Inside a wheel motor, the wound stator needs a carrier between it and a fixed steel axle. Take the tyre's middle as zero, outward positive.

The stator's core has a 60 mm bore and lies from −8 to 12; it is bonded on. Its coils begin 35 mm from the axis and overhang both ends. The axle is 20 mm in diameter, with a shoulder at −8 and a circlip whose inner face is at 14. A 6 × 6 × 14 key stands 2.5 mm out of the axle, centred at 3.

An encoder reader is screwed to the inner face with two M2 screws, 20 mm apart, on a line 23 mm from the axis. It sits opposite the key, because the motor's leads leave the axle on the key's side.

The joint carries 10 N·m at peak, and the winding's heat should flow through the part to the axle. Quantity: 600 a year.

Heat and torque both pass from stator to axle, so the hub is a solid disc of 6061-T6 aluminium. Seat and bore are turned in one chucking to keep the air gap even.

The seat is 59.95 mm, which leaves a thin film for the adhesive. Over the 20 mm core, 10 N·m shears that film at only 0.09 MPa. A 64 mm flange, 2 mm thick, stops the core at 12 and stays 3 mm inside the coils. It also brings the hub's end to 14, where the circlip holds it.

The keyway is broached 2.8 mm deep, clear of the key's top. At peak torque the key presses about 890 N on 8 × 2.5 mm, or 45 MPa, which the aluminium bears. Two M2 threads, 5 mm deep, take the reader.

The model, in OpenSCAD:

```openscad
// Stator hub.

$fn = 96;

PITCH = 0.4;  // M2
WHEEL_W = 45;
STATOR_BORE = 60;
STACK = [-8, 12];
HUB_SEAT = 20;
HUB_FLANGE = 64;
HUB_FLANGE_T = 2;
KEY = [14, 6];
KEY_WAY = 2.8;
ENCODER_R = 23;
READER_SCREWS = 20;
HUB_END = STACK[1] + HUB_FLANGE_T;

bore = HUB_SEAT / 2;
eps = 0.01;

// A tapped hole that goes up from z = 0.
module blind_thread(d, pitch, depth) {
    drill = (d - pitch) / 2;
    deep = depth + 3;
    rotate_extrude()
        polygon([
            [0, -eps], [d / 2, -eps], [d / 2, depth],
            [drill, depth], [drill, deep], [0, deep + drill / tan(59)]
        ]);
}

module hub_body() {
    r = STATOR_BORE / 2 - 0.025;
    rotate_extrude()
        polygon([
            [bore, STACK[0] + 0.4],
            [bore + 0.4, STACK[0]],
            [r - 0.5, STACK[0]],
            [r, STACK[0] + 0.5],
            [r, STACK[1]],
            [HUB_FLANGE / 2, STACK[1]],
            [HUB_FLANGE / 2, HUB_END],
            [bore, HUB_END]
        ]);
}

difference() {
    hub_body();
    translate([-KEY[1] / 2, 0, -WHEEL_W / 2])
        cube([KEY[1], bore + KEY_WAY, WHEEL_W]);
    for (i = [1, -1])
        translate([i * READER_SCREWS / 2, -ENCODER_R, STACK[0]])
            blind_thread(2, PITCH, 5);
}
```
